Twelve coils sit side by side on the teeth of a motor stator, one every 30°, and this is the design for nine of them. Each needs 14 turns and carries 32.8 A continuously and 84 A at peak. Take the shaft axis, the tooth's centreline and the rear end of the 100 mm steel stack as datum. The coil slides inward over an insulated tooth 17.4 mm wide and 106 mm long with 2.5 mm corners. It must lie between 52.7 and 72.6 mm from the axis and keep to its half of each slot. Its two ends leave rearward, the start at (54.1, 10) and the finish at (71.2, -15.7) mm, and pass through connecting bars that lie 12 to 13.2 mm behind the stack. Resin covers everything to 13 mm in front and 18 mm behind. 72,000 are made a year.

Enamelled copper wire of 2.5 mm has 4.9 mm² and so runs at 6.7 A/mm². Wire this stiff holds its shape, so the coil is formed corner by corner on a wire bender and slid on complete.

The slot is a wedge, so the layers step back: seven rows against the tooth, then five, then three near the yoke. One place stays empty on each side of the tooth, which makes 14 turns. A fourth row in the last layer would have its centre 0.9 mm from the slot's midline, less than the wire's radius, and would cross into the next coil's half.

The wires are pitched 2.85 mm apart, which leaves 0.35 mm for enamel and forming error. Corners bend to 3.9 mm on the centreline, 2.65 mm inside, which clears the tooth's insulated corners. The inner layer is 17.8 mm wide and 106.5 mm long inside, measured on bare copper. Enamel about 0.06 mm thick brings it to 17.68 by 106.38 mm, which leaves 0.28 and 0.38 mm over the insulated tooth for forming error. At 17.5 by 106.2 mm the enamel would leave 17.38 by 106.08 mm, next to nothing over the tooth, and the coil would bind or scrape its enamel. The coil keeps 0.3 mm from the slot's midline and 0.5 mm from the connecting bars.

As formed, the tails stand 10.15 and 15.85 mm from the tooth's centreline, each 0.15 mm outside its place in the bars. The wire is free for at least 112 mm from its front bend to the bar, so a bar draws it in with 3 x 120,000 N/mm² x 1.92 mm⁴ x 0.15 mm / (112 mm)³ = 0.07 N, and the bars' holes can stay where the brief has the tails. Both tails are 16.5 mm long, enough to pass the bars and still end under the resin.

CAD program (CadQuery, mm):

```python
"""Stator coil."""

import cadquery as cq

STACK = 100
WIRE_D, WIRE_PITCH, WIRE_BEND, TAIL_L = 2.5, 2.85, 3.9, 16.5
FIRST_ROW_R, FIRST_LAYER_V, FIRST_LAYER_END = 54.1, 10.15, 4.5  # middle of the first turn, with room for enamel and forming error
LAYERS = (range(0, 7), range(6, 1, -1), range(4, 7))  # rows of each layer in winding order: 14 turns


def wire_place(row, layer, side):
    return FIRST_ROW_R + WIRE_PITCH * row, side * (FIRST_LAYER_V + WIRE_PITCH * layer)


COIL_START, COIL_FINISH = wire_place(0, 0, 1), wire_place(LAYERS[-1][-1], len(LAYERS) - 1, -1)  # as formed; the connecting bars draw both in by 0.15


def coil_corners():
    """The corners of the wire's path, from the start tail to the finish tail."""
    legs = [(row, 0, side) for row in LAYERS[0] for side in (1, -1)]
    legs += [(row, 1, side) for row in LAYERS[1] for side in (-1, 1)][1:]
    legs += [(row, 2, side) for row in LAYERS[2] for side in (-1, 1)][:-1]
    corners = [(*COIL_START, -TAIL_L)]
    for k, pair in enumerate(zip(legs, legs[1:])):
        overhang = FIRST_LAYER_END + WIRE_PITCH * pair[1][1]
        corners += [(*wire_place(*leg), -overhang if k % 2 else STACK + overhang) for leg in pair]
    return corners + [(*COIL_FINISH, -TAIL_L)]


corners = coil_corners()

path = cq.Wire.makePolygon([cq.Vector(*corner) for corner in corners]).fillet(WIRE_BEND)
coil = cq.Workplane("XY", origin=corners[0]).circle(WIRE_D / 2).sweep(path)

result = coil
```
